This part holds the elbow motor of a robot in a pocket of the lower arm and lets it slide to tighten a toothed belt.

Datum: the motor's axis; "along" means along the belt.
- Pocket floor: 96 mm across, 160 along, corner radius 9, with four M6 threads at 72 across × 120 along.
- Motor: 90 mm square, 4.1 kg, Ø80 spigot, four M6 screws on Ø100 at 45°. Its flange is 8 thick.
- Travel: 5 mm either way.
- Belt pull: up to 500 N.
- The motor's cable plug, Ø28, points at the pocket floor, its axis 65 mm along from the motor's. It must be free to be drawn back towards the floor.
- Screws must not stick out towards the floor.
- Dry, inside an arm that moves quickly. 200 a year.

I make it a flat plate, 92 × 148 × 6 mm. With 5 mm of travel each way it sweeps 158 of the pocket's 160, and its 9 mm corners match the pocket's.

The motor screws need threads in the plate itself, as nothing fits behind it. In 6 mm of steel an M6 has six turns, enough for this load; aluminium would want a thicker plate. So it is S235, laser-cut, tapped and zinc-plated.

Four slots, 6.6 × 16.6, give the 5 mm each way. Clamped with about 9 kN a screw, they hold 4 × 9 × 0.15 = 5.4 kN by friction, against 0.5 kN from the belt. The spigot's hole is Ø80.2.

One end has a gap 34 mm wide, starting 48 from the axis. It leaves 3 mm round the plug, which travels with the plate. At mid-travel the plug reaches 65 + 14 = 79 mm from the pocket's middle, 1 mm short of the pocket's wall, and can be drawn back. The belt, 890 mm long on two pulleys of 30 teeth at 5 mm pitch, is tight about there: (890 − 150) / 2 = 370 mm between axes, the distance at mid-travel. With the plate slid fully towards the gap's end, the plug reaches 65 + 14 + 5 = 84 mm, 4 mm past the wall. So if the plate stands more than 1 mm past the middle towards that end, it must be slid back before unplugging. That slackens the belt, through which the motor's brake holds the forearm: prop the forearm before loosening the plate.

CAD program (build123d, mm):

```python
"""A3 motor plate. The gap in its +y end lets the motor's plug back off."""

import math
from typing import NamedTuple
from build123d import *

O, X, Y, Z = Vector(0, 0, 0), Vector(1, 0, 0), Vector(0, 1, 0), Vector(0, 0, 1)
COARSE = {3: 0.5, 4: 0.7, 5: 0.8, 6: 1, 8: 1.25, 10: 1.5, 12: 1.75, 16: 2}


def seat(at, way):
    """The plane through a point that faces the given way."""
    return Plane(at, x_dir=(Y if abs(way.X) > 0.9 else X).project_to_plane(Plane(O, z_dir=way)), z_dir=way)


def put(at, way, turn=0):
    return seat(at, way).location * Rot(0, 0, turn)


def ring(at, way, pcd, angles, start=0):
    """Points on a bolt circle: so many evenly spaced, or at the listed angles."""
    angles = [360 * k / angles for k in range(angles)] if isinstance(angles, int) else angles
    return [seat(at, way).from_local_coords(polar(pcd / 2, start + a)) for a in angles]


def grid(at, way, across, along):
    return [seat(at, way).from_local_coords((u / 2, v / 2)) for u in sorted({-across, across}) for v in sorted({-along, along})]


def oblong(u0, u1, v0, v1, r=0):
    return [(u0, v0, r), (u1, v0, r), (u1, v1, r), (u0, v1, r)]


def mirrored(half):
    return half + [(-p[0], *p[1:]) for p in half[::-1] if p[0]]


def bevelled(corners):
    """Corners are (u, v), (u, v, radius) or (u, v, -chamfer); this works the chamfers out."""
    out = []
    for before, p, after in zip([corners[-1], *corners], corners, [*corners[1:], corners[0]]):
        if len(p) > 2 and p[2] < 0:
            out += [tuple(p[i] - (q[i] - p[i]) * p[2] / math.dist(p[:2], q[:2]) for i in (0, 1)) for q in (before, after)]
        else:
            out.append(p)
    return out


def outline(corners, plane=Plane.XY):
    corners = bevelled(corners)
    if sum(p[0] * q[1] - p[1] * q[0] for p, q in zip(corners, corners[1:] + corners[:1])) < 0:
        corners.reverse()
    with BuildSketch(plane) as sketch:
        Polygon(*[p[:2] for p in corners], align=None)
        for p in corners:
            if len(p) > 2 and p[2]:
                fillet(sketch.vertices().sort_by_distance((p[0], p[1], 0))[0], p[2])
    return sketch.sketch


def prism(corners, plane, start, end, taper=0, mode=Mode.ADD):
    face = outline(corners, plane.offset(start)).face()
    extrude(face if end > start else -face, abs(end - start), taper=taper, mode=mode)


def rods(points, way, d, length, mode=Mode.ADD):
    add([Solid.make_cylinder(d / 2, length, seat(p, way)) for p in points], mode=mode)


class Holes(NamedTuple):
    """Holes from a face: through, blind, tap, ream, or flat (a flat floor: spot faces and counterbores); sink is a countersink's diameter."""
    at: list
    way: Vector
    d: float
    depth: float
    kind: str = "through"
    pitch: float = 0
    sink: float = 0

    def waste(self):
        r = self.d / 2
        mouth = [(r, 0, r - self.sink / 2), (self.sink / 2, 0, 0)] if self.sink else [(r, 0, 0)]
        hole = Solid.revolve(Face(Wire.make_polygon([O, (0, 0, -self.depth), (r, 0, -self.depth), *mouth])), 360, Axis.Z)
        return [put(p, self.way) * hole for p in self.at]

    def then(self, d, depth, kind="through"):
        """The holes that go on from the floor of these."""
        return Holes([p - self.way * self.depth for p in self.at], self.way, d, depth, kind)

    def places(self, frame, lift=0):
        return [frame * put(p + self.way * lift, self.way) for p in self.at]

    def backs(self, frame):
        """The places of nuts behind these holes."""
        return [frame * put(p - self.way * self.depth, -self.way) for p in self.at]

    def threads(self, male=False):
        return [{"male": male, "d": self.d, "pitch": self.pitch or COARSE[self.d], "from": p, "to": p - self.way * self.depth} for p in self.at]


def machine(features):
    if features:
        add([solid for feature in features for solid in feature.waste()], mode=Mode.SUBTRACT)


def plate(shape, thickness, features=(), windows=()):
    """A flat piece on z = 0: shape is a diameter or a list of corners."""
    with BuildPart() as part:
        if isinstance(shape, list):
            prism(shape, Plane.XY, 0, thickness)
        else:
            rods([O], Z, shape, thickness)
        for window in windows:
            prism(window, Plane.XY, 0, thickness, mode=Mode.SUBTRACT)
        machine(features)
    return part.part


class Motor(NamedTuple):
    """A servomotor with a square flange."""
    square: float
    length: float
    spigot: float
    pcd: float
    screw: int
    shaft: float
    shaft_l: float
    flange: float = 10

    def points(self, at, way, turn=0):
        return ring(at, way, self.pcd, 4, 45 + turn)

    def taps(self, at, way, depth):
        return Holes(self.points(at, way), way, self.screw, depth, "tap")


ELBOW_MOTOR = Motor(90, 135, 80, 100, 6, 14, 38, 8)
A3_PLATE_T, A3_PLATE_SCREWS, A3_TAKE_UP = 6, (72, 120), 5  # the motor's plate slides this far each way, to lay the belt on and tighten it
A3_MOTOR_TAPS = ELBOW_MOTOR.taps(Z * A3_PLATE_T, Z, A3_PLATE_T)

slots = [oblong(p.X - 3.3, p.X + 3.3, p.Y - A3_TAKE_UP - 3.3, p.Y + A3_TAKE_UP + 3.3, 3.2) for p in grid(O, Z, *A3_PLATE_SCREWS)]

result = plate(mirrored([(46, -74, 9), (46, 74, 9), (17, 74, 3), (17, 48, 12)]), A3_PLATE_T, [Holes([Z * A3_PLATE_T], Z, ELBOW_MOTOR.spigot + 0.2, A3_PLATE_T), A3_MOTOR_TAPS], slots)
```
